- Hangs ahead of the mouth of a floor suction nozzle on a duct robot, and narrows the gap under it so that the air runs faster along the floor.
- Heights from the duct floor: the nozzle's 3 mm sole lies from 18 to 21, and the robot's flat belly closes the nozzle at 28.
- The sole has a slit 166 x 3 mm for this part. The nozzle is 182 mm wide inside.
- It meets sheet seams, screws and ramp crests at 0.3 m/s, and must give way and come back.
- Dry dust, up to 40 °C. Dealers change it with hex keys.
- 200 a year.

It has to bend over a seam and recover, which calls for rubber. I choose 3 mm EPDM sheet, which fills the slit's width.

The lower edge hangs 6 mm above the floor. That cuts the open height from 18 mm to a third, about 166 x 6 = 1,000 mm², while flat dust still passes under to the mouth.

It needs no screws of its own. The hanging part is 166 mm wide. Above the sole the strip widens to 178 mm, so an ear of 6 mm rests on the sole at each end, with 2 mm left to the nozzle's sides. The ears are 7 mm high and fill the space from 21 to 28, so the belly holds them down once the nozzle is on. To change the lip, a dealer takes the nozzle off and lifts it out.

The outline is flat, so it is laser-cut from sheet without a tool.

The part in build123d (millimetres):

```python
"""Nozzle lip, drawn flat: x runs across the nozzle, y up from the duct floor, z through the sheet."""

from build123d import *

FLOOR_Z = 28  # the smooth belly clears the 25 of a 30 degree crest between the axles
NOZZLE_T = 3
NOZZLE_Z = 18
MOUTH_W = 166
LIP_Z = 6
LIP_T = 3
LIP_EAR = 6
STRIP_Z = NOZZLE_Z + NOZZLE_T


def block(x, y, z, mode=Mode.ADD):
    """A box between two values on each axis."""
    with Locations((sum(x) / 2, sum(y) / 2, sum(z) / 2)):
        Box(abs(x[1] - x[0]), abs(y[1] - y[0]), abs(z[1] - z[0]), mode=mode)


with BuildPart() as lip:
    block((-MOUTH_W / 2, MOUTH_W / 2), (LIP_Z, STRIP_Z), (-LIP_T / 2, LIP_T / 2))
    block((-MOUTH_W / 2 - LIP_EAR, MOUTH_W / 2 + LIP_EAR), (STRIP_Z, FLOOR_Z), (-LIP_T / 2, LIP_T / 2))

result = lip.part
```
